The fork rolls with a sewer camera and lets its pod tilt between two cheeks, in water down to 10 m; 100 are needed a year. From its rear face on the roll axis, a 46 mm shaft flange, 4 mm thick with four M3 screws on a 35 mm circle, must seat 18.5 mm deep, round a fixed 44 mm snout that reaches 14 mm in; the tilt axis is 91 mm forward, and the pod is a 90 mm ball with flats 46 mm apart, on 12 mm journals with 12 × 21 × 5 mm bearings and O-rings. A 16 × 44 mm motor parallel to the tilt axis drives the pod through gears with centres 26 and 34 mm apart, a 3 mm pin 14.5 mm behind the tilt axis stops the tilt, leads pass from the flange to the far cheek, and someone may push 300 N on one cheek's tip.

Both tilt bearings and the shaft's seat must line up, so the fork is milled from one block of 6061, on four sides, and anodised.

The base is 45 mm long, which leaves the ball 1 mm. It holds the flange seat and a 20 mm well across it for the motor, with room beside the motor for the leads. The gears stand in line on one cheek: motor at 31 mm, idler at 57, pod at 91.

The cheeks are 47 mm apart, so the pod has 0.5 mm a side for thrust washers. They are 8.5 mm thick: 5 mm for the bearing, the rest for the O-ring's bore. A push of 300 N at 78 mm is 23 N m; even with the 1.5 mm seal groove taken off the full 60 mm width, that is 48 MPa. Each cheek's outer face has that groove and six M2.5 threads for a cover.

The model, in FreeCAD:

```python
"""Fork."""

import math
import FreeCAD as App
import Part
from FreeCAD import Vector

PITCH = {2: 0.4, 2.5: 0.45, 3: 0.5, 4: 0.7, 5: 0.8, 6: 1.0, 8: 1.25}  # ISO metric coarse
CLEAR = {2: 2.4, 2.5: 2.9, 3: 3.4, 4: 4.5, 5: 5.5, 6: 6.6, 8: 9.0}  # ISO 273 medium
GROOVE_W = 2.6
GROOVE_D = 1.5
GROOVE_OUT = 2.7
COLLAR = (347, 378)
FORK_FROM = 379
SNOUT_END = 46
FLANGE_D = 46
FLANGE_T = 4
FLANGE_AT = SNOUT_END + 0.5
FLANGE_SEAT = COLLAR[0] + FLANGE_AT + FLANGE_T - FORK_FROM
FINE_MODULE = 1
PINION_TEETH = 18
WHEEL_GEAR_TEETH = 34
PINION_STEP = FINE_MODULE * (PINION_TEETH + WHEEL_GEAR_TEETH) / 2
FORK_L = 123
FORK_BASE = 45
FORK_W = 42
FORK_H = 32
CHEEK_IN = 23.5
CHEEK_W = 30
POD_AT = 91
STOP_PIN_R = 14.5
STOP_PIN_D = 3
TILT_IDLER_AT = POD_AT - FINE_MODULE * WHEEL_GEAR_TEETH
TILT_MOTOR_AT, MOTOR_WELL_D = TILT_IDLER_AT - PINION_STEP, 20
CHEEK_SCREWS = [(v, k * 26.3) for v in (9, 75, 103) for k in (1, -1)]
SMALL_MOTOR_FACE = 21.5


def polar(r, angle, at=(0, 0)):
    return (at[0] + r * math.cos(math.radians(angle)), at[1] + r * math.sin(math.radians(angle)))


def heading(a, b):
    return math.degrees(math.atan2(b[1] - a[1], b[0] - a[0]))


def outline(*corners):
    """A face through corners (x, y, z)."""
    points = [Vector(*c) for c in corners]
    return Part.Face(Part.makePolygon(points + points[:1]))


def wrap(*circles):
    """The outline of a band drawn tight round circles (x, y, radius), given anticlockwise."""
    pairs = list(zip(circles, circles[1:] + circles[:1]))
    ends = [heading(a, b) - math.degrees(math.acos((a[2] - b[2]) / math.dist(a[:2], b[:2]))) for a, b in pairs]
    edges = []
    for k, (a, b) in enumerate(pairs):
        sweep = (ends[k] - ends[k - 1]) % 360
        start, middle, end = [Vector(*polar(a[2], ends[k - 1] + t * sweep, a), 0) for t in (0, 0.5, 1)]
        edges.append(Part.Arc(start, middle, end).toShape())
        edges.append(Part.LineSegment(end, Vector(*polar(b[2], ends[k], b), 0)).toShape())
    return Part.Face(Part.Wire(edges))


def pad(face, z0, z1):
    return face.translated(Vector(0, 0, min(z0, z1))).extrude(Vector(0, 0, abs(z1 - z0)))


def holes(places, d, depth, counterbore=None):
    """Holes that go in from each place (point, direction)."""
    tools = []
    for point, into in places:
        tools.append(Part.makeCylinder(d / 2, depth, point, into))
        if counterbore:
            tools.append(Part.makeCylinder(counterbore[0] / 2, counterbore[1], point, into))
    return tools


def tapped(places, d, depth):
    """Blind threads, drilled three pitches deeper."""
    return holes(places, round(d - PITCH[d], 2), depth + 3 * PITCH[d], counterbore=(d, depth))


def lead_in(places, d):
    """The chamfer on the mouth of a seat."""
    return [Part.makeCone(d / 2 + 0.5, d / 2 - 0.1, 0.6, point, into) for point, into in places]


def seats(places, d, depth, through):
    """H7 seats with a lead-in; `through` is the diameter and depth of the hole behind the shoulder."""
    return holes(places, *through, counterbore=(d, depth)) + lead_in(places, d)


def on_top(points, z):
    return [(Vector(x, y, z), Vector(0, 0, -1)) for x, y in points]


def beneath(points, z):
    return [(Vector(x, y, z), Vector(0, 0, 1)) for x, y in points]


def groove(path, z0, z1, width=GROOVE_W):
    """The groove of a face seal whose middle line is path(0)."""
    return pad(path(width / 2), z0, z1).cut(pad(path(-width / 2), z0, z1))


def cheek_room(more=0):
    return wrap((TILT_MOTOR_AT, 0, MOTOR_WELL_D / 2 + 2 + more), (TILT_IDLER_AT, 0, 19.3 + more), (POD_AT, 0, 19.3 + more), (TILT_IDLER_AT, 0, 19.3 + more))


def cheek_seal(more=0):
    return cheek_room(GROOVE_OUT + more)


SMALL_MOTOR_SCREWS = [(5.5, 0), (-5.5, 0)]


def rear(points, u):
    return [(Vector(u, y, w), Vector(1, 0, 0)) for y, w in points]


FLANGE_SCREWS = [polar(17.5, a) for a in (45, 135, 225, 315)]


def cheek_corners():
    return [(0, -CHEEK_W), (FORK_L - 14, -CHEEK_W), (FORK_L, -16), (FORK_L, 16), (FORK_L - 14, CHEEK_W), (0, CHEEK_W)]


def make_fork():
    """The rolling housing: a stepped base that holds the tilt motor, and two cheeks."""
    w, h = FORK_W, FORK_H
    flank = [(CHEEK_W, -h), (CHEEK_W, -CHEEK_IN), (w - 7, -CHEEK_IN), (w, -15), (w, 15), (w - 7, CHEEK_IN), (CHEEK_W, CHEEK_IN), (CHEEK_W, h)]
    flank += [(-y, -z) for y, z in flank]
    base = outline(*[(0, y, z) for y, z in flank]).extrude(Vector(FORK_BASE, 0, 0))
    cheeks = pad(outline(*[(x, y, 0) for x, y in cheek_corners()]), -h, h)
    part = base.fuse(cheeks).removeSplitter()

    cuts = [Part.makeBox(FORK_L - FORK_BASE, 2 * w, 2 * CHEEK_IN, Vector(FORK_BASE, -w, -CHEEK_IN))]
    cuts += seats(rear([(0, 0)], 0), FLANGE_D, FLANGE_SEAT, (9, TILT_MOTOR_AT))
    cuts += tapped(rear(FLANGE_SCREWS, FLANGE_SEAT), 3, 7)
    for k, cheek in ((1, on_top), (-1, beneath)):
        cuts.append(groove(cheek_seal, k * (h - GROOVE_D), k * h))
        cuts += seats(cheek([(POD_AT, 0)], k * h), 21, 5, (12, h - CHEEK_IN))  # 6801 seat, and the reamed bore that the O-ring turns in
        cuts += holes(cheek([(POD_AT, 0)], k * (h - 5)), 16.5, 0.4)
        cuts += lead_in(cheek([(POD_AT, 0)], k * (h - 5.4)), 12)
        cuts += tapped(cheek(CHEEK_SCREWS, k * h), 2.5, 5.2)
    cuts += holes(beneath([(TILT_MOTOR_AT, 0)], -h), MOTOR_WELL_D, h + SMALL_MOTOR_FACE)  # the leads pass beside the motor
    cuts += holes(on_top([(TILT_MOTOR_AT, 0)], h), 7, h - SMALL_MOTOR_FACE, counterbore=(16, 6))
    cuts += holes(on_top([(TILT_MOTOR_AT + x, y) for x, y in SMALL_MOTOR_SCREWS], h - 6), CLEAR[2], 4.5)
    cuts += holes(on_top([(TILT_IDLER_AT, 0)], h), 4, 5.5)
    cuts += holes(on_top([(POD_AT - STOP_PIN_R, 0)], h), STOP_PIN_D, h - CHEEK_IN)
    for tool in cuts:
        part = part.cut(tool)
    return part.removeSplitter()


result = make_fork()
Part.show(result)
```
